Two 15 kg battery packs lie side by side on a cargo drone's deck. A stop at each end keeps them from sliding lengthwise.
- It screws to two M4 threads in the deck, 58 mm either side of the centre line.
- Each pack is 100 mm wide, with its middle 53 mm from the centre line and its underside 3 mm above the deck.
- Both packs together push on one stop with 590 N, which is 30 kg at 2 g.
- Two lashing straps, 25 mm wide and 3 mm thick, run lengthwise beneath the stop, centred 20 mm either side of the centre line.
- It lives outdoors, in rain and dust.
- 300 are needed a year.

The straps decide the shape: a bar raised on two feet, with the screws through the feet. The feet are 34 mm long and leave an opening 82 mm wide and 6 mm high between them, twice the straps' thickness.

The bar is 184 mm long, so it catches 89 mm of each pack's 100 mm width. It is 10 mm wide and 11 mm high, of which 5 mm bridges the opening. With 590 N spread along it, the middle bends with 295 x 58 - 3.21 x 92²/2 = 3.5 N m. Over a section modulus of 69 mm³ that is 51 MPa, little for 6061-T6.

It is milled from bar: outline and holes from above, then the gaps from below. In each clamping a ball-nosed cutter rounds the two long edges that face up. Anodising protects it from the weather.

The straps come up round the bar's outer side to cross the packs, and in flight a square edge can chafe them through. So all four long edges are rounded to 2 mm between the feet, and the bar fits either way round. Square edges would give a section modulus of 83 mm³ and 42 MPa, a gain that the bar doesn't need. Over the feet the edges stay square: the screws' heads are 7.6 mm across, and rounding would leave them a flat only 6 mm wide.

The model, in build123d:

```python
"""Cross bar. Stops the batteries; their straps pass under it."""

import functools
from build123d import *

BAR_LENGTH = 184
BAR_WIDTH = 10
BAR_HEIGHT = 11
BAR_GAP = 6
BAR_SCREW_X = 58
BAR_FOOT = 34
BAR_OPENING = 2 * BAR_SCREW_X - BAR_FOOT  # between the feet
BAR_EDGE = 2  # radius of the long edges there, which the straps bend round
CLEARANCE = {3: 3.4, 4: 4.5, 5: 5.5, 6: 6.6, 8: 8.4}
UP = (Align.CENTER, Align.CENTER, Align.MIN)


def spun(profile):
    """A turned piece from its half section (radius, z)."""
    with BuildPart() as piece:
        with BuildSketch(Plane.XZ):
            Polygon(*profile, align=None)
        revolve(axis=Axis.Z)
    return piece.part


@functools.cache
def bore(d, depth, lead=0.0):
    """The room of a hole under z = 0, with a lead-in chamfer."""
    r = d / 2
    return spun([(0, 0), (0, -depth), (r, -depth), *([(r, -lead), (r + lead, 0)] if lead else [(r, 0)])])


def sink(room, *places):
    """Takes a hole's room out of the piece that is being built."""
    add([place * room for place in places], mode=Mode.SUBTRACT)


with BuildPart() as bar:
    with BuildSketch(Plane.XY.offset(BAR_GAP)):
        RectangleRounded(BAR_LENGTH, BAR_WIDTH, 3)
        Rectangle(BAR_OPENING, BAR_WIDTH, mode=Mode.SUBTRACT)
    extrude(amount=BAR_HEIGHT - BAR_GAP)
    with BuildSketch(Plane.YZ):  # the bridge over the straps
        with Locations((0, (BAR_GAP + BAR_HEIGHT) / 2)):
            RectangleRounded(BAR_WIDTH, BAR_HEIGHT - BAR_GAP, BAR_EDGE)
    extrude(amount=BAR_OPENING / 2, both=True)
    with Locations((-BAR_SCREW_X, 0), (BAR_SCREW_X, 0)):
        Box(BAR_FOOT, BAR_WIDTH, BAR_GAP, align=UP)
    sink(bore(CLEARANCE[4], BAR_HEIGHT), *[Pos(s * BAR_SCREW_X, 0, BAR_HEIGHT) for s in (-1, 1)])

result = bar.part
```
